In the fork that carries a track's idler wheel, this piece joins the two cheeks to the sliding bar behind them. Measured from the idler's axle, the cheeks' inner faces stand 46 mm to each side and are 60 mm high, centred on the axle, and the 50.8 mm square bar butts on centrally at 136 mm; the wheel turns with a radius of 105 mm, and a frame beam lies 31.75 mm below the axle. The track loads the axle with 14 kN towards the bar and 4.6 kN downward, in mud, and 400 pieces are needed a year.

A flat plate between the cheeks does the job: 92 mm wide to fill the gap and 60 mm high to match them, which leaves 1.75 mm above the beam. It is laser-cut from S355, which welds readily to cheeks and bar.

Thickness is the real choice.

- The push bends the plate between bar and cheeks: 7 kN × 20.6 mm on 1,613 mm³ is 89 MPa.
- The downward load, on a 130 mm arm, twists each half with 0.3 kN m, about 107 MPa of shear.
- Together they make about 205 MPa in a 12.7 mm plate. The next plate down, 9.5 mm, would reach about 355 MPa, which is S355's yield, with nothing in hand.

At 12.7 mm the front face still stands 18 mm behind the wheel.

CAD program (build123d, mm):

```python
"""Idler bridge. Origin in the middle of its front face, 123.3 mm behind the idler's axle; x runs across between the cheeks, z towards the bar."""

from math import dist, radians, sin, tan
from build123d import *

IDLER_BEARING = 32
COLLAR = 14
PLATE = 12.7
FORK_HALF = IDLER_BEARING + COLLAR
FORK_HIGH = 60


def path(points):
    """The lines and arcs round a closed outline, as (start, middle of the arc or None, end)."""
    points = [p for p, q in zip(points, points[1:] + points[:1]) if dist(p[:2], q[:2]) > 1e-6]
    corners = []
    for a, b, c in zip(points[-1:] + points[:-1], points, points[1:] + points[:1]):
        here, size = Vector(b[:2]), b[2] if len(b) > 2 else 0
        back, on = (Vector(a[:2]) - here).normalized(), (Vector(c[:2]) - here).normalized()
        half = radians(back.get_angle(on)) / 2
        leg = size / tan(half) if size > 0 else -size
        middle = here + (back + on).normalized() * (size / sin(half) - size) if size > 0 else None
        corners.append((here + back * leg, middle, here + on * leg))
    steps = [step for corner, after in zip(corners, corners[1:] + corners[:1]) for step in (corner, (corner[2], None, after[0]))]
    return [step for step in steps if (step[2] - step[0]).length > 1e-6]


def outline(points, plane=Plane.XY):
    with BuildSketch(plane) as sketch:
        with BuildLine():
            for start, middle, end in path(points):
                Line(start, end) if middle is None else ThreePointArc(start, middle, end)
        make_face()
    face = sketch.sketch.face()
    return face if face.normal_at().dot(plane.z_dir) > 0 else -face


def rectangle(x0, x1, y0, y1, radius=0):
    return [(x0, y0, radius), (x1, y0, radius), (x1, y1, radius), (x0, y1, radius)]


with BuildPart() as bridge:
    extrude(outline(rectangle(-FORK_HALF, FORK_HALF, -FORK_HIGH / 2, FORK_HIGH / 2)), PLATE)

result = bridge.part
```
